A freezer rack needs a rear member that holds seven shelves and a top square and stops the drawers when they are pushed home. The shelves and top are 136.6 mm wide, with flat side flanges. From the rack's underside, the shelves' undersides are at 0 to 306 mm in 51 mm steps with flanges 15 mm high, and the top's flange runs from 344 to 358 mm. Each shelf has two rear tabs, 12 mm wide and 0.6 mm thick, level with its underside, centred 45 mm either side of the middle and reaching 1.6 mm behind its rear edge. The slot for the rack is 140 mm wide and 365 mm high. Full drawers of 2.6 kg arrive against this member, and a loaded rack weighs 220 N when carried. It works at -80 °C and is autoclaved; 1,000 are made a year.

One folded sheet can be the panel and both rear uprights, which saves two pieces and keeps the uprights parallel. I use 0.8 mm 304 stainless, laser-cut and folded to a channel 138.2 mm wide, so the 136.6 mm shelves fit between its flanges. It is 358 mm tall, level with the top.

The flanges are 16 mm deep. The shelves end 1.6 mm from the rear face, which leaves a 14.4 mm lap for spot welds.

Fourteen slots, 12.4 x 0.8 mm, take the shelves' tabs and set the 51 mm pitch with 0.1 mm of play above and below. The lowest pair breaks through the bottom edge.

Each bend also has a 12 mm round cut-out at 277 mm and a 24 mm long one at 28 mm. The brief doesn't call for them. They lie between shelf levels, clear of the welds, and run right through the bend so that folding doesn't distort a hole edge.

The model, in CadQuery:

```python
"""Back, lying on its rear face: the rack's height runs along y, from its underside at y = 0."""

import cadquery as cq

THIN, THICK = 0.6, 0.8  # gauges
WIDTH = 138.2
HEIGHT = 358
LEVELS, LEVEL_PITCH = 7, 51
TAB_W, TAB_PITCH, TAB_PLAY = 12, 90, 0.2  # two tabs set each shelf's height in slots of the back
BACK_FLANGE = 16  # the rear uprights
NOTCH_W, NOTCH_Z, SLOT_L, SLOT_Z = 12, 277, 24, 28  # in both uprights
LEVEL_Z = [i * LEVEL_PITCH for i in range(LEVELS)]


def channel(width, height, length, t):
    """A folded channel along y, open at the top; its web's outer face is z = 0."""
    inside = (
        cq.Workplane("XY", origin=(0, 0, t))
        .box(width - 2 * t, length, height, centered=(True, False, False))
        .edges("|Y and <Z")
        .fillet(t)
    )
    return (
        cq.Workplane("XY")
        .box(width, length, height, centered=(True, False, False))
        .edges("|Y and <Z")
        .fillet(2 * t)
        .cut(inside)
    )


tab_slots = (
    cq.Workplane("XY")
    .pushPoints([(x, z + THIN / 2) for z in LEVEL_Z for x in (-TAB_PITCH / 2, TAB_PITCH / 2)])
    .rect(TAB_W + 2 * TAB_PLAY, THIN + TAB_PLAY)
    .extrude(THICK)
)

back = channel(WIDTH, BACK_FLANGE, HEIGHT, THICK).cut(tab_slots)

# Two notches run through each bend, into web and flange alike
for side in (-1, 1):
    corner = (side * (WIDTH / 2 - THICK), 0, THICK)
    for normal in ((0, 0, 1), (1, 0, 0)):
        notches = (
            cq.Workplane(cq.Plane(origin=corner, xDir=(0, 1, 0), normal=normal))
            .moveTo(NOTCH_Z, 0)
            .circle(NOTCH_W / 2)
            .moveTo(SLOT_Z, 0)
            .slot2D(SLOT_L, NOTCH_W)
            .extrude(2 * THICK, both=True)
        )
        back = back.cut(notches)

result = back
```
